In the gear train of a micro servo, this compound gear takes the drive from one pinion and passes it to the output wheel. It runs free on a fixed 1.2 mm steel pin. Datum: the underside of the gear on that axis, z up, mm. Both mates turn on an axis 6.0 away: an 11-tooth pinion (module 0.3, 25 degrees, shift +0.25) up to z = 1.85, and above it a 23-tooth wheel (module 0.4, 25 degrees, shift -0.3, 9.76 across) from z = 1.9 to 5.4. Another wheel on that axis ends at z = -0.35. Thrust faces stand at z = -0.05 and 5.45. At stall the teeth carry 15 N from the pinion and 40 N to the wheel, at up to 470 rpm otherwise, in grease and damp air. The yearly need is 500,000.

The centre distance settles the teeth: 29 at module 0.3 for the wheel and 7 at module 0.4 for the pinion. The wheel's face is 1.6 mm, which keeps 0.3 mm from the output wheel above. The pinion runs on to 5.4 mm, so it meets that wheel's full 3.5 mm face.

With 40 N on 3.5 mm at module 0.4 and a form factor of about 0.43, the pinion's root bears 67 MPa. Damp plain nylon yields at about 45, so I use PA6 with 30% glass, which breaks at about 105. Full round roots and the outward shift strengthen the seven small teeth, and 0.45 mm of rim remains over the bore.

The bore is 1.23 mm, for 0.03 mm of play. The gear is injection moulded, with both sets of teeth and the bore in one mould half so that they run true. A ring sunk 0.2 mm into the underside keeps the gate marks off the thrust face.

CAD program (CadQuery, mm):

```python
"""Third gear."""

from math import acos, cos, degrees, pi, radians, sin, tan
import cadquery as cq

BOTTOM_H, MIDDLE_H = 5.3, 10.2
WALL = 1.0
LEAD_IN = 0.3
WELL_DEPTH = 0.4
DECK_Z = BOTTOM_H + MIDDLE_H
WELL_Z = DECK_Z - WELL_DEPTH
TURRET_H = 9.7
CEILING_H = TURRET_H - WALL
STAGES = [(0.2, 9, 47, 0.8), (0.25, 9, 39, 1.2), (0.3, 11, 29, 1.6), (0.4, 7, 23, 3.5)]
FORMS = [(20, 0.5, (1.0, 1.05), (0, 0.15)), (20, 0.5, (0.95, 1.05), (0, 0.13)),
         (25, 0.25, (1.0, 1.0), (0.05, 0.05)), (25, 0.3, (0.92, 1.0), (0.06, 0.04))]
TIP_CLEARANCE = 0.05
MODULES, PINION_TEETH, WHEEL_TEETH, FACES = zip(*STAGES)
WELL_GAP = 0.2
WHEEL_GAP = 0.35
GATE_R, GATE_RING_W, GATE_SINK = 2.4, 1.0, 0.2  # the gates are sunk under the wheels
BORE_PLAY = 0.03
END_PLAY = 0.05
PIN_D = 1.2
PIN_SOCKET_H = 0.75
GEAR_1_Z = WELL_Z + WELL_GAP
GEAR_2_Z = GEAR_1_Z + FACES[0] + WHEEL_GAP
GEAR_3_Z = GEAR_2_Z + FACES[1] + WHEEL_GAP
GEAR_3_H = DECK_Z + CEILING_H - PIN_SOCKET_H - GEAR_3_Z - END_PLAY


def polar(r, angle):
    return (r * cos(radians(angle)), r * sin(radians(angle)))


def involute_teeth(module, teeth, pressure_angle, shift, addendum, dedendum, thinning, turn=0):
    """Involute spur teeth, with one tangent arc from flank to flank as the root; the first tooth points along +x, plus turn."""
    alpha = radians(pressure_angle)
    pitch_r = module * teeth / 2
    base_r = pitch_r * cos(alpha)
    tip_r, root_r = pitch_r + module * (shift + addendum), pitch_r + module * (shift - dedendum) - TIP_CLEARANCE

    def roll(r):
        return acos(min(base_r / r, 1))

    def half_angle(r):
        return degrees((pi / 2 + 2 * shift * tan(alpha) - thinning) / teeth + tan(alpha) - alpha - tan(roll(r)) + roll(r))

    # The root's arc leaves the flank at foot_r.
    foot_r = root_r + module / 2
    for _ in range(20):
        gap = radians(180 / teeth - half_angle(foot_r))
        foot_r = root_r * cos(gap + roll(foot_r)) / (cos(roll(foot_r)) - sin(gap))
    start_r = max(base_r, foot_r)
    radii = [start_r + (tip_r - start_r) * (k / 4) ** 1.5 for k in range(5)]
    step, foot, tip = 360 / teeth, half_angle(start_r), half_angle(tip_r)
    outline = cq.Workplane("XY").moveTo(*polar(foot_r, turn - foot))
    for middle in (turn + k * step for k in range(teeth)):
        if start_r > foot_r:
            outline = outline.lineTo(*polar(start_r, middle - foot))
        outline = (
            outline
            .spline([polar(r, middle - half_angle(r)) for r in radii[1:]], includeCurrent=True)
            .threePointArc(polar(tip_r, middle), polar(tip_r, middle + tip))
            .spline([polar(r, middle + half_angle(r)) for r in radii[-2::-1]], includeCurrent=True)
        )
        if start_r > foot_r:
            outline = outline.lineTo(*polar(foot_r, middle + foot))
        outline = outline.threePointArc(polar(root_r, middle + step / 2), polar(foot_r, middle + step - foot))
    return outline.close()


def pinion_teeth(stage):
    angle, shift, (own, mate), (thinning, _) = FORMS[stage]
    return involute_teeth(MODULES[stage], PINION_TEETH[stage], angle, shift, own, mate, thinning)


def wheel_teeth(stage):
    """A wheel turns a gap toward -x."""
    teeth, (angle, shift, (mate, own), (_, thinning)) = WHEEL_TEETH[stage], FORMS[stage]
    return involute_teeth(MODULES[stage], teeth, angle, -shift, own, mate, thinning, 0 if teeth % 2 else 180 / teeth)


stage = 2
height = GEAR_3_H
shaft_d = PIN_D

bore_d = shaft_d + BORE_PLAY
gate_ring = (
    cq.Workplane("XY")
    .circle(GATE_R + GATE_RING_W / 2)
    .circle(GATE_R - GATE_RING_W / 2)
    .extrude(GATE_SINK)
)
result = (
    wheel_teeth(stage).extrude(FACES[stage])
    .union(pinion_teeth(stage + 1).extrude(height))
    .cut(gate_ring)
    .faces("<Z").workplane(origin=(0, 0, 0))
    .cskHole(bore_d, bore_d + 2 * LEAD_IN / 3, 60)
)
```
